Design the disc that carries fourteen sapphire wafers through a growth reactor at up to 1,200 °C, in hydrogen and ammonia, without shedding dust. We need 1,500 a year.

Heights are from the disc's underside, diameters about its axis. A keyless spindle cone carries and drives it: 22 mm across at height 4, narrowing upward at 12° a side to its tip at height 13. A loader fork lifts it from below between diameters of 456 and 462 mm and needs 10 mm of height above the underside. The chamber allows 470 mm by 18 mm; loaded mass may reach 5.5 kg.

Wafers are 100 ±0.25 mm by 0.65 mm, 20 g, with one 32 mm flat. Hot, each gains 0.45 mm on its seat and dishes by 0.05 mm. At 1,200 rpm each pushes outward with 0.32 N per millimetre from the axis. They need even heat, almost no contact, and faces no higher than the disc's.

Solid silicon carbide would weigh about 8 kg, so I turn the disc from isostatic graphite, mill the pockets and seal every face with 0.1 mm of silicon carbide. The core is cut to allow for that skin.

Ten pockets on a 348 mm circle and four inside fit a 465 mm disc. The inner pairs sit on 144 and 148 mm, turned 4°, which leaves about 1.1 mm of graphite between pockets at the narrowest.

Each pocket is 101 mm across, 100.8 coated, so the largest hot wafer stays free. Its wall is undercut 8° and turns the outward push partly into a downward one. Nine tabs, 0.1 mm high, carry the wafer over a floor that sinks 0.05 mm to match its bow. The flat faces inward, between two tabs.

The blind socket is 14 mm deep and clears the cone's tip, so only the taper bears. That depth plus a 2 mm roof sets the 16 mm thickness. A 4.5 mm flange over a 453 mm base gives the fork its ledge.

CAD program (CadQuery, mm):

```python
"""Susceptor."""

from math import cos, radians, tan
import cadquery as cq

SKIN = 0.1  # even within 10%
DISC_D = 465
THICKNESS = 16
FLANGE_T = 4.5
STEP_Z = THICKNESS - FLANGE_T
BASE_D = 453
RIM_R = 2
EDGE_R = 1  # the other turned corners, where a sharp one would crack the skin
SPINDLE_D = 22  # the cone, and so the coated socket, at the taper's wide end
SOCKET_ANGLE = 12  # a side, steep enough for the loader to lift it off
SOCKET_D = SPINDLE_D + 2 * SKIN / cos(radians(SOCKET_ANGLE))
SOCKET_DEPTH = 14  # coated, it leaves 0.9 over the spindle's tip
LEAD_DEPTH = 4
LEAD_ANGLE = 30  # a side
WAFER_D = 100
WAFER_PLAY = 0.8  # the wafer gains 0.45 on its pocket at 1200 C
POCKET_D = WAFER_D + WAFER_PLAY + 2 * SKIN  # at the lip
POCKET_DEPTH = 0.9  # to the tops of the tabs
UNDERCUT = 8  # degrees; the wall holds the spinning wafer's edge down
POCKET_CHAMFER = 0.1
ROOT_R = 0.4  # 0.3 when coated; it keeps the skin whole at the foot of the loaded wall
TAB_ANGLES = (-150, -90, -60, -30, 0, 30, 60, 90, 150)  # from the outward direction
TAB_REACH = 1.5
TAB_NOSE_R = 1
TAB_BLEND_R = 2  # into the wall
TAB_HEIGHT = 0.1  # the gas gap
TAB_ROOT_R = 0.3  # from its top into the wall
FLOOR_DEPTH = POCKET_DEPTH + TAB_HEIGHT
DISH_D = 97
DISH_FLAT_D = 40
DISH_DEPTH = 0.05
OUTER_COUNT = 10
OUTER_PCD = 348
NEAR_PAIR_PCD = 144
FAR_PAIR_PCD = 148
CROSS_ANGLE = 4
POCKETS = [  # pitch circle, count and first angle; each pocket has its x pointing outward
    (OUTER_PCD, OUTER_COUNT, 0),
    (NEAR_PAIR_PCD, 2, CROSS_ANGLE),
    (FAR_PAIR_PCD, 2, CROSS_ANGLE + 90),
]


def socket_r(z):
    """Radius of the socket's taper at height z."""
    return SOCKET_D / 2 - (z - LEAD_DEPTH) * tan(radians(SOCKET_ANGLE))


def disc_section():
    """Half section of the turned disc: x is the radius, y the height."""
    mouth_r = SOCKET_D / 2 + LEAD_DEPTH * tan(radians(LEAD_ANGLE))
    return (
        cq.Sketch()
        .polygon([
            (0, SOCKET_DEPTH), (socket_r(SOCKET_DEPTH), SOCKET_DEPTH), (SOCKET_D / 2, LEAD_DEPTH), (mouth_r, 0),
            (BASE_D / 2, 0), (BASE_D / 2, STEP_Z), (DISC_D / 2, STEP_Z),
            (DISC_D / 2, THICKNESS), (0, THICKNESS), (0, SOCKET_DEPTH),
        ])
        .vertices(cq.selectors.BoxSelector((1, -1, -1), (DISC_D, THICKNESS - 1, 1)))
        .fillet(EDGE_R)
        .reset()
        .vertices(">X and >Y")
        .fillet(RIM_R)
        .reset()
    )


def wall_section(depth, root_r):
    """Half section of a pocket down to that depth: chamfered lip, undercut wall and rounded root."""
    foot = (POCKET_D / 2 + (depth - POCKET_CHAMFER) * tan(radians(UNDERCUT)), -depth)
    return (
        cq.Sketch()
        .polygon([
            (0, -depth), foot, (POCKET_D / 2, -POCKET_CHAMFER), (POCKET_D / 2 + POCKET_CHAMFER, 0), (0, 0),
            (0, -depth),
        ])
        .vertices(cq.selectors.NearestToPointSelector((*foot, 0)))
        .fillet(root_r)
        .reset()
    )


def floor_outline(diameter):
    """Plan of a pocket's floor out to that diameter; it runs round the tabs."""
    nose = cq.Location((POCKET_D / 2 - TAB_REACH + TAB_NOSE_R, 0, 0))
    return (
        cq.Sketch()
        .circle(diameter / 2)
        .push([cq.Location((0, 0, 0), (0, 0, 1), angle) * nose for angle in TAB_ANGLES])
        .circle(TAB_NOSE_R, mode="s")
        .reset()
        .vertices()
        .fillet(TAB_BLEND_R)
        .reset()
    )


def pocket():
    """The room of one wafer pocket, with its mouth at z = 0."""
    to_floor, to_tabs = wall_section(FLOOR_DEPTH, ROOT_R), wall_section(POCKET_DEPTH, TAB_ROOT_R)
    outline, bottom = floor_outline(POCKET_D + 2 * POCKET_CHAMFER), -FLOOR_DEPTH - DISH_DEPTH
    dish = (
        cq.Workplane("XZ")
        .polyline([(0, bottom), (DISH_FLAT_D / 2, bottom), (DISH_D / 2, -FLOOR_DEPTH), (0, -FLOOR_DEPTH)])
        .close()
        .revolve()
    )
    plan = cq.Workplane("XY", origin=(0, 0, -THICKNESS)).placeSketch(outline).extrude(2 * THICKNESS)
    # Down to the floor between the tabs
    room = cq.Workplane("XZ").placeSketch(to_floor).revolve().union(dish).intersect(plan)
    # Down to the tops of the tabs all round
    return room.union(cq.Workplane("XZ").placeSketch(to_tabs).revolve())


section, room = disc_section(), pocket().val()
susceptor = cq.Workplane("XZ").placeSketch(section).revolve()
for pcd, count, start in POCKETS:
    susceptor = susceptor.cut(
        cq.Workplane("XY", origin=(0, 0, THICKNESS))
        .polarArray(pcd / 2, start, 360, count)
        .eachpoint(lambda loc: room.moved(loc), useLocalCoordinates=True)
    )

result = susceptor
```
